One of these supports each end of a toy differential inside its case.

- Datum: the axle, with z measured outward from the case's centre.
- Differential journal: polyamide, 7.6 mm across at its end, z = 26.1, and thicker inward by 0.75 degrees a side. It may swell by 0.06 mm in diameter and 0.2 mm in length.
- Case seat: 13.2 mm across, from z = 23.2 to 27.4, tapering by 0.75 degrees a side, with two flats 12.2 mm apart at its mouth. Inside z = 23.2 the drum is open.
- A 4 mm wheel shaft passes through and must not touch.
- Load: about 15 N radially at stall, with light end thrust. Speed to 650 rpm, greased.
- Two per axle, 200,000 a year.

The journal is polyamide, so the bush is acetal: unlike plastics run together better than like ones. It is injection moulded, and its bore has the journal's own 0.75 degree taper, so the play stays even along the length.

That play is 0.16 mm on the diameter. Swelling takes up to 0.06 mm of it, and the journal still turns. A 1 mm lip at the outer end takes the thrust. It stands 0.3 mm from the journal's end, more than the 0.2 mm that swelling can use.

The case seat is only 4.2 mm deep, so the bush stands out into the drum as far as z = 20.2. This gives the journal about 5.3 mm of bearing length. The outside presses in by 0.06 mm just to centre it, and two flats hold it against turning. The hole in the lip is 5 mm, which clears the wheel shaft by 0.5 mm all round.

The model, in FreeCAD:

```python
"""Carrier bush."""

from math import radians, tan

import FreeCAD as App
import Part
from FreeCAD import Vector

WALL = 1.8
DRAFT = 0.75  # degrees
SLOPE = tan(radians(DRAFT))
LEAD_IN = 0.3
GAP = 0.1  # between mouldings that lie side by side
DRUM_Z = 25
SEAT_D, SEAT_Z = 13.2, 27.4  # for the carrier's bush
CARRIER_PLAY = 0.3  # at each end; swelling takes up to 0.2 of it
HUB_D = 7.6
HUB_Z = 26.1
HUB_BUSH_Z, HUB_BUSH_LIP_D, HUB_BUSH_AF = 20.2, 5, 12
HUB_PLAY = 0.16  # on the journal's diameter; swelling takes up to 0.06 of it
BUSH_PRESS = 0.06  # only centres the bush: flats key it, and the carrier shuts it in


def flats(start, end, across):
    """The slab between two drafted flats; they lie so far apart at z = start."""
    low = across / 2
    high = low - SLOPE * (end - start)
    points = [Vector(-SEAT_D, y, z) for y, z in ((-low, start), (low, start), (high, end), (-high, end), (-low, start))]
    return Part.Face(Part.makePolygon(points)).extrude(Vector(2 * SEAT_D, 0, 0))


def turned(*points):
    """The solid of revolution about z of a polygon of (radius, z)."""
    # Drawn on the y axis, so that the seam of the outside falls where the flats cut it away
    profile = Part.makePolygon([Vector(0, r, z) for r, z in points + points[:1]])
    return Part.Face(profile).revolve(Vector(0, 0, 0), Vector(0, 0, 1), 360)


# Carries a journal of the carrier, whose draft its bore shares, and its lip takes the thrust
floor, lip = DRUM_Z - WALL, HUB_Z + CARRIER_PLAY
outside = (SEAT_D + BUSH_PRESS) / 2 + SLOPE * (floor - HUB_BUSH_Z)
bore = (HUB_D + HUB_PLAY) / 2 + SLOPE * (HUB_Z - HUB_BUSH_Z)
chamfer = LEAD_IN / (1 - SLOPE)  # height at which the lead-in meets the drafted bore
bush = turned(
    (bore + LEAD_IN, HUB_BUSH_Z),
    (bore + LEAD_IN - chamfer, HUB_BUSH_Z + chamfer),
    (bore - SLOPE * (lip - HUB_BUSH_Z), lip),
    (HUB_BUSH_LIP_D / 2, lip),
    (HUB_BUSH_LIP_D / 2, SEAT_Z),
    (outside - SLOPE * (SEAT_Z - HUB_BUSH_Z), SEAT_Z),
    (outside, HUB_BUSH_Z),
)
rim = [e for e in bush.Edges if e.BoundBox.ZMin > SEAT_Z - 0.01 and e.BoundBox.XLength > HUB_D]
bush = bush.makeFillet(LEAD_IN, rim)
bush = bush.common(flats(HUB_BUSH_Z, SEAT_Z, HUB_BUSH_AF + GAP))

result = bush
Part.show(result)
```
